Driven gear of the first stage that rolls a robot's forearm.

- Ratio 2:1 from a pinion of 20 teeth, module 1.5, 20° pressure angle, at 45 mm centres
- Shaft: 14 mm, with a 5 × 5 × 14 key sunk 3 mm
- Datum: the end face of a taper bearing's inner ring, 31 mm across, where that shaft steps up to the ring's 20 mm bore. An M12 × 1 nut clamps that ring through this gear, 18 mm from the datum
- The pinion's teeth span 2 to 22 mm from the datum
- The bearing's fixed outer seat starts level with the datum, so teeth must keep clear of it
- Room: a bore 66 mm across
- Torque: 8 N m lasting, 17.6 N m peak, both ways; 2,160 rpm
- Runs in clean gear oil
- Yearly need: 1,500

Ratio and centres fix 40 teeth of module 1.5, which are 63 mm over the tips and leave 1.5 mm to the room's wall.

The teeth are 14 mm wide. A 26 mm hub adds 4 mm, which makes up the clamped length of 18, bears within the bearing ring's 31 mm face and holds the teeth off the fixed seat. The teeth then lie 4 to 18 mm from the datum, wholly inside the pinion's span, so small errors along the shaft don't cost contact.

At peak, the tooth force is 17.6 N m / 0.030 m = 587 N. Root stress is about 587 / (14 × 1.5 × 0.39) = 72 MPa, so wear and noise govern. The gear is therefore turned and hobbed from 16MnCr5, case-hardened and ground. The keyway leaves 3.8 mm of hub above it.

The part in CadQuery (millimetres):

```python
"""J4 wheel. z = 0 is the face under the nut; the hub's end, at z = 18, bears on the datum."""

import math
import cadquery as cq

MODULE, TEETH, WIDTH, BORE = 1.5, 40, 14, 14
HUB_D, HUB_END = 26, 18
KEY_WIDTH, KEY_HEIGHT, KEY_DEPTH = 5, 5, 3  # DIN 6885 by shaft: width, height, seat depth
LEAD_IN = 0.5
BACKLASH = 0.06  # modules

pitch = MODULE * TEETH / 2
base, root, tip = pitch * math.cos(math.radians(20)), pitch - 1.25 * MODULE, pitch + MODULE
middle = (base + tip) / 2


def flank(r, k, side):
    """The point at radius r on one side of tooth k."""
    angle = math.acos(min(base / r, 1))
    involute = math.tan(math.radians(20)) - math.radians(20) - math.tan(angle) + angle
    half = (math.pi / 2 - BACKLASH) / TEETH + involute
    turn = 2 * math.pi * k / TEETH + side * half
    return r * math.cos(turn), r * math.sin(turn)


def teeth():
    """Involute spur teeth of 20 degrees, one of them on +x."""
    outline = cq.Workplane("XY").moveTo(*flank(root, 0, -1))
    for k in range(TEETH):
        if k:
            outline = outline.lineTo(*flank(root, k, -1))
        outline = (
            outline.lineTo(*flank(base, k, -1))
            .threePointArc(flank(middle, k, -1), flank(tip, k, -1))
            .lineTo(*flank(tip, k, 1))
            .threePointArc(flank(middle, k, 1), flank(base, k, 1))
            .lineTo(*flank(root, k, 1))
        )
    return outline.close().extrude(WIDTH)


# The disc stands clear of the tips; its chamfers give them their lead-in
disc = (
    cq.Workplane("XY")
    .circle(tip + LEAD_IN)
    .extrude(WIDTH)
    .faces("|Z")
    .edges()
    .chamfer(2 * LEAD_IN)
)

hub = cq.Workplane("XY").circle(HUB_D / 2).extrude(HUB_END).faces(">Z").edges().chamfer(LEAD_IN)

bore = (
    cq.Workplane("XZ")
    .polyline([
        (0, 0),
        (BORE / 2 + LEAD_IN, 0),
        (BORE / 2, LEAD_IN),
        (BORE / 2, HUB_END - LEAD_IN),
        (BORE / 2 + LEAD_IN, HUB_END),
        (0, HUB_END),
    ])
    .close()
    .revolve(360, (0, 0, 0), (0, 1, 0))
)

keyway_top = BORE / 2 + KEY_HEIGHT - KEY_DEPTH + 0.2
keyway = cq.Workplane("XY").box(keyway_top, KEY_WIDTH, HUB_END, centered=(False, True, False))

result = teeth().intersect(disc).union(hub).cut(bore).cut(keyway)
```
